Hold a 3.9 kg sealed battery against bouncing and side shocks in a steel box on a site vehicle.

- The battery is 87 wide, 150 deep and 110 mm high and stands on the box's floor. Datum: its rear face and the floor.
- It slides in from the front. A separate stop then blocks it there, so this piece holds the rear, both sides and the top.
- A rubber pad, 48 × 18 × 2 mm, lies on the battery with its centre 14 mm forward of the rear face. It must be squeezed by 0.3 mm.
- The floor has two 6.6 mm holes, 30 mm apart, 24 mm behind the rear face. Only their underside can be reached with a tool once the battery box is closed.
- 70 mm is free behind the battery.
- Load: 200 N in any direction, about 5 g.
- Damp air. 60 needed a year.

One bent plate can do all three jobs. From 4 mm S235 I laser-cut an upright with a foot, a top lip and two side wings, then fold them.

The wings stand 87.4 mm apart, 0.2 mm clear of the battery on each side. Their folds have a 4 mm inner radius, like the battery's own edges, so its rear face still reaches the upright. The lip's underside is 111.7 mm above the floor: 110 for the battery and 1.7 for the squeezed pad. It is 54 mm wide and reaches 25 mm forward, so the whole pad lies on its flat.

The foot folds backward over the two holes. Since a tool only gets in from below, it carries two pressed-in M6 clinch nuts. The weakest line runs through their 8.7 mm holes. A push to the rear at the battery's mid-height gives 200 N × 55 mm = 11 N m over 98 mm³, or 112 MPa, which stays below the 235 MPa yield. An upward shock is worse: it acts at the battery's middle, 75 + 24 = 99 mm ahead of the holes, and only the lip holds the battery down. That gives 200 N × 99 mm = 19.8 N m, or 202 MPa. The worst case slants up and to the rear, square to the line from the holes to the battery's middle: √(99² + 55²) = 113 mm, so 22.6 N m and 231 MPa, just below the yield, which I accept for a shock load. This case sets the plate's thickness: 3 mm leaves only 55 mm³, and the foot bends, at 360 MPa in the upward shock and 411 MPa in the slanting one. The foot's fold starts 8 mm above the floor, twice the plate's thickness, so that the foot lies flat on it. Zinc plating covers the cut edges and suits the clinch nuts.

The part in FreeCAD (millimetres):

```python
"""Battery strap. Stands behind the battery. Its upright's inner face lies at z = 0 and y points up; a lip lies on the battery and two wings hold its sides."""

import FreeCAD as App
import Part
from FreeCAD import Vector

BATTERY = (87, 150, 110)
STRAP_T, STRAP_W, STRAP_OUT, STRAP_BOLTS = 4, 54, 24, 30
CUSHION = (48, 18, 2)
CUSHION_SQUEEZE = 0.3
CLINCH_D = 8.7
PY = Vector(0, 1, 0)


def flange(a, b, thick, radius, angle, length, corner, way=1, level=0):
    """A flange folded up (way 1) or down (-1) from the edge a-b of a sheet that lies to the edge's left, with its inner face at that level.
    It reaches length out from the bend, and its two far corners are rounded."""
    a, b = Vector(a[0], a[1], level), Vector(b[0], b[1], level)
    along, back = (b - a).normalize(), Vector(0, 0, -way * thick)
    out = along.cross(Vector(0, 0, 1))
    hinge, axis = a + Vector(0, 0, way * radius), along * -way
    bend = Part.Face(Part.makePolygon([a, b, b + back, a + back, a])).revolve(hinge, axis, angle)

    b_side, a_side = b + out * (length - corner), a + out * (length - corner)
    b_end, a_end = b + out * length - along * corner, a + out * length + along * corner
    b_middle = b_side - along * corner + (out + along).normalize() * corner
    a_middle = a_side + along * corner + (out - along).normalize() * corner
    outline = Part.Wire([
        Part.LineSegment(a, b).toShape(),
        Part.LineSegment(b, b_side).toShape(),
        Part.Arc(b_side, b_middle, b_end).toShape(),
        Part.LineSegment(b_end, a_end).toShape(),
        Part.Arc(a_end, a_middle, a_side).toShape(),
        Part.LineSegment(a_side, a).toShape(),
    ])
    flat = Part.Face(outline).extrude(back)
    flat.rotate(hinge, axis, angle)
    return [bend, flat]


x, top, radius, half = BATTERY[0] / 2 + 0.2 - STRAP_T, BATTERY[2] + CUSHION[2] - CUSHION_SQUEEZE - STRAP_T, STRAP_T, STRAP_W / 2
foot = radius + STRAP_T  # where the foot's fold starts, so that its underside lies on the floor

points = [(-half, foot), (half, foot), (x, 26), (x, top - 20), (half, top), (-half, top), (-x, top - 20), (-x, 26)]
upright = Part.Face(Part.makePolygon([Vector(px, py, 0) for px, py in points + points[:1]])).extrude(Vector(0, 0, STRAP_T))

parts = flange((half, top), (-half, top), STRAP_T, radius, 90, 21, 5, -1)
parts += flange((-half, foot), (half, foot), STRAP_T, radius, 90, 29, 5, 1, STRAP_T)
for a, b in (((x, 26), (x, top - 20)), ((-x, top - 20), (-x, 26))):
    parts += flange(a, b, STRAP_T, radius, 90, 20, 5, -1)
strap = upright.multiFuse(parts).removeSplitter()

for side in (-1, 1):
    strap = strap.cut(Part.makeCylinder(CLINCH_D / 2, STRAP_T + 2, Vector(side * STRAP_BOLTS / 2, -1, STRAP_OUT), PY))

result = strap
Part.show(result)
```
